Oil mist and metal dust must be kept off the gears and circuit board of a suction arm's second joint, which this cover encloses from below; 300 a year. The drive plate's underside is the datum, with x along the link from the joint's axis: the plate ends at x = 119 mm, is 72 mm wide and has a 33 mm radius round the axis, with M3 screw places on 34 mm radius at 120°, 180° and 240° and at (114, ±31), the last two with studs of 5.95 mm, 3 mm high, and two fixed screw heads, 5.5 mm wide and 3 high, stand at 34 mm radius, ±60°. Gears, motor and their bridge fill the room up to x = 67.5 and down to 21.3 mm, the board begins at x = 71, gear grease must stay off it, and flat leads cross between the two just under the plate.

The load is only handling, and the cover lies close to live electronics. Acetal insulates, shrugs off oil and mills cleanly from plate, and no mould is needed for 300 a year.

The cover is 24 mm high with a 2 mm floor, so its inside is 22 mm deep and clears the lowest gear by 0.7 mm. The side walls are 2.5 mm and the end wall is 3.

A 2 mm rib at x = 69 stands between the gears and the board. It stops 4 mm under the plate to let the leads across.

Solid columns surround the five screws, with their heads sunk 3 mm so that they lie flush. The two columns at the far end fit over the plate's studs and so locate the cover. The two fixed screw heads stand in the open room, 1.3 mm clear of the side walls, and need no pockets. Inside corners have radii of about 4 mm for the cutter.

The rim seals by contact alone, so fine mist may still creep in.

The model, in build123d:

```python
"""Drive cover. The drive plate's underside, the datum, lies at z = -44.5; the cover hangs below it."""

from functools import cache
from math import cos, radians, sin
from build123d import *

RIM_R = 34                  # circle of three cover screws and the two fixed screw heads
PLATE_LOW = -44.5
MODULE_L, MODULE_W, MODULE_R, MODULE_STEP, LOBE_R = 119, 72, 33, 4, 4.6
LOBES = (120, 180, 240)
INNER_POSTS = (60, 300)
CORNERS = [(114, 31), (114, -31)]
COVER_H = 24
COVER_WALL = 2.5
COVER_FLOOR = 2
COVER_END = 3
RIB_X, RIB_T, RIB_TOP = 69, 2, PLATE_LOW - 4      # parts the gears from the board
COVER_SEAT = -65.5          # where the cover screws' heads bear
SUPPLY_AT = (8, -65)
SENSE_AT = (-12, -59)
STUD_D, STUD_H = 6, 3       # studs under the drive plate, which locate the cover; they are made 0.05 smaller
CUT = Mode.SUBTRACT


def polar(r, angle):
    return r * cos(radians(angle)), r * sin(radians(angle))


def facing(at, way):
    """A place whose z axis points along way."""
    return Plane(origin=at, z_dir=way).location


def spun(profile):
    return Solid.revolve(Face(Wire.make_polygon([(r, 0, z) for r, z in profile])), 360, Axis.Z)


class Turned(BasePartObject):
    """A profile of (radius, height) revolved about z."""

    def __init__(self, profile, mode=Mode.ADD):
        super().__init__(spun(profile), mode=mode)


class Round(Turned):
    """A cylinder or ring between two heights."""

    def __init__(self, d, low, high, bore=0, mode=Mode.ADD):
        super().__init__([(bore / 2, low), (d / 2, low), (d / 2, high), (bore / 2, high)], mode)


def at_height(z, sketch):
    return Plane.XY.offset(z) * sketch


def module_outline(lobe_r):
    with BuildSketch() as outline:
        side = [(0, MODULE_R), (MODULE_STEP - 2, MODULE_R), (MODULE_STEP + 2, MODULE_W / 2), (MODULE_L, MODULE_W / 2)]
        Polygon(*[(x, -y) for x, y in side], *side[::-1], align=None)
        fillet([v for v in outline.vertices() if v.X > 1], 3.2)
        Circle(MODULE_R)
        with Locations([polar(RIM_R, a) for a in LOBES]):
            Circle(lobe_r)
        fillet([v for v in outline.vertices() if v.X < -1 and abs(v.X ** 2 + v.Y ** 2 - MODULE_R ** 2) < 0.1], 2.2)
    return outline.sketch


def cover_room(parted):
    """The inside of a cover, over its rib or beside it."""
    inner_r, half = MODULE_R - COVER_WALL, MODULE_W / 2 - COVER_WALL
    with BuildSketch() as room:
        with Locations((MODULE_STEP + 4, 0)):
            Rectangle(MODULE_L - COVER_END - MODULE_STEP - 4, 2 * half, align=(Align.MIN, Align.CENTER))
        Circle(inner_r)
        with Locations([polar(RIM_R, a) for a in LOBES] + CORNERS):
            Circle(LOBE_R, mode=CUT)
        if parted:
            with Locations((RIB_X, 0)):
                Rectangle(RIB_T, MODULE_W, mode=CUT)
        offset(amount=-4.2)
        offset(amount=4.2)
    return room.sketch


def cover(height, ports):
    low = PLATE_LOW - height
    with BuildPart() as shell:
        extrude(at_height(low, module_outline(LOBE_R)), height)
        extrude(at_height(low + COVER_FLOOR, cover_room(parted=True)), height, mode=CUT)
        extrude(at_height(RIB_TOP, cover_room(parted=False)), height, mode=CUT)
        with Locations([polar(RIM_R, a) for a in LOBES] + CORNERS):
            Round(3.4, low, PLATE_LOW, mode=CUT)
            Round(6, low, COVER_SEAT, mode=CUT)
        with Locations(CORNERS):
            Round(STUD_D + 0.1, PLATE_LOW - STUD_H - 0.2, PLATE_LOW, mode=CUT)
        with Locations([polar(RIM_R, a) for a in INNER_POSTS]):     # at the two fixed screw heads; the room is already open here, so this removes nothing
            Round(6, PLATE_LOW - 4, PLATE_LOW, mode=CUT)
        for d, (y, z) in ((12, SUPPLY_AT), (5.2, SENSE_AT)) * ports:
            with Locations(facing((MODULE_L, y, z), (1, 0, 0))):
                Round(d, -COVER_END, 0, mode=CUT)
    return shell.part


@cache
def make_drive_cover():
    return cover(COVER_H, ports=False)


result = make_drive_cover()
```
